A wheel on top of a steriliser's lid drives the locking pins. Design the fixed axle that it turns on, for 300 machines a year.

Heights are from the top of the lid's dome:
- The dome is 4 mm thick 316L with a flat middle 50 mm across. The axle is fixed there for good and must stand square.
- The wheel has two dry-running bushes of 16 mm bore. Their outer end faces, 28 mm across, are 44 mm apart. The lower one must run at height 4.
- The wheel turns 65° and back once a cycle. It must not lift off, but has to come off for service.
- An actuator pushes on the wheel at height 71 with up to 500 N, sideways and so tilting it. The four links to the pins pull evenly.
- The dome reaches 138 °C.

Turned in one piece from 40 mm bar, the axle has its foot and its journal square to each other. It is 316L, like the dome that it is welded to.

The foot is 40 mm across and 4 mm high. It fits on the dome's flat with 5 mm left all round for the weld, and its top is the face on which the lower bush runs.

The journal is 15.95 mm in diameter, 0.05 mm less than the bushes. If it had to take the actuator's whole push at its root, 67 mm below, it would see 500 x 67 / (π x 15.95³ / 32) = 84 MPa. The motion is slow and short, so the journal is left unhardened.

The upper bush ends at height 48. A groove for an E-clip begins at 48.4, leaving 0.4 mm of end play, and the clip pulls off sideways to free the wheel. The groove is 12 mm in diameter and 1.35 mm wide. It lies above both bushes, where no bending reaches it. A 0.5 mm chamfer leads the bushes on.

CAD program (OpenSCAD, mm):

```openscad
// Spindle.

$fn = 96;

PIN_Z = 1075;
HINGE_D = 16;
DOME_TOP = 1068;
BUSH_FLANGE_T = 3;
CLIP_GROOVE = 12;
CLIP_SLOT = 1.35;
CLIP_END = 4.5;
PIN_FLAT = 6;
WHEEL_T = 6;
HUB_H = 32;
WHEEL_TOP = PIN_Z + PIN_FLAT;
EDGE = 0.5;  // chamfer on turned ends

JOURNAL_R = HINGE_D / 2 - 0.025;
COLLAR_D = 40;
COLLAR_H = WHEEL_TOP - WHEEL_T - BUSH_FLANGE_T - DOME_TOP;
WHEEL_CLIP = WHEEL_TOP + HUB_H + BUSH_FLANGE_T + 0.4 - DOME_TOP;

// A solid about z from its outline of (r, z).
module turned(outline) {
    rotate_extrude()
        polygon(outline);
}

// A pin's outline from an E-clip's groove at z to its end.
function clip_end(r, z) = [
    [r, z],
    [CLIP_GROOVE / 2, z],
    [CLIP_GROOVE / 2, z + CLIP_SLOT],
    [r, z + CLIP_SLOT],
    [r, z + CLIP_END - EDGE],
    [r - EDGE, z + CLIP_END],
    [0, z + CLIP_END]
];

SPINDLE = concat(
    [
        [0, 0],
        [COLLAR_D / 2, 0],
        [COLLAR_D / 2, COLLAR_H],
        [JOURNAL_R, COLLAR_H]
    ],
    clip_end(JOURNAL_R, WHEEL_CLIP)
);

turned(SPINDLE);
```
